- Carries a polyurethane sleeve that stops a swinging sector at the end of its travel.
- Wall behind it: 8 mm aluminium with a 12 mm bore, 5 deep, and an M6 screw coming through from the other side, reaching 8 mm past the bore's mouth at most.
- Sleeve: 13.5 mm bore, 26 outside, 14 long. It must not creep off.
- The sector strikes the sleeve from the side, between 2 and 14 mm from the wall.
- Worst blow: 4.7 J, which squeezes the sleeve by about 4 mm. Metal must not touch metal.
- 120 a year.

A blow of 4.7 J in 4 mm peaks near 2.4 kN, 8 mm from the wall. That would bend a bare M6 screw, so a spigot takes the side force. It is 11.98 mm in diameter and 4.5 long, half a millimetre short of the bore's floor, so the shoulder seats first.

At the spigot's root the stress is about 2,400 × 8 / 159 = 120 MPa. I use 7075, because rubber stiffens as it is squeezed and the real peak may be higher.

The 14 mm shank stretches the sleeve by half a millimetre and grips it. A 16 mm head, 2 thick, keeps it on. The head's edge is square and 2.5 mm wider than the sleeve's bore, so the sleeve is pushed on from the foot, before the post is screwed to the wall. The head lies 5 mm inside the sleeve's surface, one more than the blow needs. The M6 thread runs 14 mm deep from the foot. The post is turned in one piece and anodised.

The part in CadQuery (millimetres):

```python
"""Buffer post. Origin in its shoulder; the spigot takes the blow into the mid wall."""

import cadquery as cq

PITCH = {2: 0.4, 3: 0.5, 4: 0.7, 5: 0.8, 6: 1, 20: 1}
TAP_DRILL = {2: 1.6, 3: 2.5, 4: 3.3, 5: 4.2, 6: 5, 20: 19}
LEAD = 0.5  # lead-in of seats and pilots
PILOT_FIT = 0.02
BUFFER_L = 14
POST_D, POST_HEAD, POST_SPIGOT, POST_THREAD = 14, (16, 2), (12, 5), 14


def turned(profile):
    """Revolves corners (diameter, z) about z."""
    return (
        cq.Workplane("XZ")
        .polyline([(d / 2, z) for d, z in profile])
        .close()
        .revolve(360, (0, 0, 0), (0, 1, 0))
    )


def tapped(body, face, m, depth):
    """Blind threads; the core hole runs three pitches further."""
    return (
        body.faces(face).workplane().hole(m, depth)
        .faces(face).workplane().hole(TAP_DRILL[m], depth + 3 * PITCH[m])
    )


(head, t), spigot, foot = POST_HEAD, POST_SPIGOT[0] - PILOT_FIT, LEAD - POST_SPIGOT[1]
post = turned([(0, foot), (spigot - 2 * LEAD, foot), (spigot, foot + LEAD), (spigot, 0), (POST_D, 0), (POST_D, BUFFER_L), (head, BUFFER_L), (head, BUFFER_L + t), (0, BUFFER_L + t)])
post = tapped(post, "<Z", 6, POST_THREAD)

result = post
```
